A tall wheeled stand is narrow at the back, so its front foot has to keep it from tipping, by its width and by its weight.

Requirements, for two stands a year:
- Mass at least 25 kg.
- Two castors underneath, at least 1,300 mm apart. Each has an M10 stem 15 mm long and sweeps a circle of 60 mm radius.
- Castors included, no wider than 1,800 mm.
- At most 100 mm from front to back and 35 mm high, as people step over it.
- A beam 50 mm wide and 30 mm high meets the middle of its rear side, level with it, and is joined there for good.
- The stand's load adds about 250 N at the middle.
- Hands and garments touch the ends.

Weight is wanted here, so a solid bar does the work of a frame and a ballast block together. An 80 × 30 bar of S235, 1,500 mm long, weighs 80 × 30 × 1,500 × 7.85 × 10⁻⁶ = 28 kg. The same outline in 4 mm tube would weigh under 10.

Strength is no question: 250 N at the middle of the span gives about 7 MPa.

The castors screw straight into the bar, 35 mm from each end and 1,430 mm apart. Each hole has 18 mm of M10 thread for the 15 mm stem and is drilled 23 deep, which leaves 7 mm of steel above. With the castors swung outward the stand is 1,550 mm wide.

The bar is sawn and drilled, and its end edges are broken by 0.5 mm. The beam is welded to the plain rear side.

The part in CadQuery (millimetres):

```python
"""Front cross bar. Its length runs along z from one end at z = 0; its underside faces -Y and its rear side +X."""

import cadquery as cq

EDGE = 0.5  # broken edges of the bar's ends
M10 = 10
M10_PITCH = 1.5
FLAT_TUBE = 30
CASTOR_IN = 35
REAR_Y, REAR_LONG, REAR_WIDE = 420, 460, 60
FRONT_Y, FRONT_LONG, FRONT_WIDE = -600, 1500, 80
BARS = {"rear": (REAR_Y, REAR_LONG, REAR_WIDE), "front": (FRONT_Y, FRONT_LONG, FRONT_WIDE)}
BAR_CORNER, STEM_THREAD, STEM_DRILL = 2, 18, 23  # a castor's stem is screwed into its bar


def castor_seats(end):
    return [(0, z) for z in (CASTOR_IN, BARS[end][1] - CASTOR_IN)]


end = "front"

_, long, wide = BARS[end]
bar = (
    cq.Workplane("XY")
    .box(wide, FLAT_TUBE, long, centered=(True, True, False))
    .edges("|Z")
    .fillet(BAR_CORNER)
    .faces("<Z or >Z")
    .edges()
    .chamfer(EDGE)
)
bar = (
    bar.copyWorkplane(cq.Workplane("XZ", origin=(0, -FLAT_TUBE / 2, 0)))
    .pushPoints(castor_seats(end))
    .cboreHole(M10 - M10_PITCH, M10, STEM_THREAD, STEM_DRILL)
)

result = bar
```
